This lid closes the back of a servo motor's connector housing and comes off whenever a dealer has to reach the plugs or the encoder. The housing's rim is 84.4 mm square with 5.2 mm corner radii. Four M4 screws on a 74 mm square pass through the lid and the housing into the motor behind, so the lid also spreads their clamping force. A foam seal just inside the rim stands 0.5 mm proud and must be pressed flat all round, for IP40 indoors. Allow no more than 5 mm of thickness; 3,000 lids are needed a year.

Nothing in the job needs a bend or a rib, so the lid is a flat blank, laser cut from aluminium 5052-H32 sheet. That avoids a die for a shape with only four holes.

It is 3 mm thick. The screws sit only at the corners, 74 mm apart, and between them the plate alone has to hold the foam down; it also takes the screw heads without dishing.

The outline is 84.4 mm square with 5.2 mm corners, the same as the rim, so no edge stands out to catch. The holes are 4.5 mm, which lets all four long M4 screws find their threads through the housing.

The model, in build123d:

```python
"""Rear cover."""

import math
from build123d import *

STOCK = 0.5
SKIN_DRAFT = 0.5
M4_CLEAR = 4.5
BODY = 85
BODY_R = 5.5
EAR_SQUARE = 74
CAN_L = 35
COVER_T = 3
CAN_LEAN = (CAN_L + STOCK) * math.tan(math.radians(SKIN_DRAFT))


def square_of(side):
    return [(x * side / 2, y * side / 2) for x, y in ((1, 1), (-1, 1), (-1, -1), (1, -1))]


with BuildPart() as cover:
    with BuildSketch():
        RectangleRounded(BODY - 2 * CAN_LEAN, BODY - 2 * CAN_LEAN, BODY_R - CAN_LEAN)
        with Locations(*square_of(EAR_SQUARE)):
            Circle(M4_CLEAR / 2, mode=Mode.SUBTRACT)
    extrude(amount=COVER_T)

result = cover.part
```
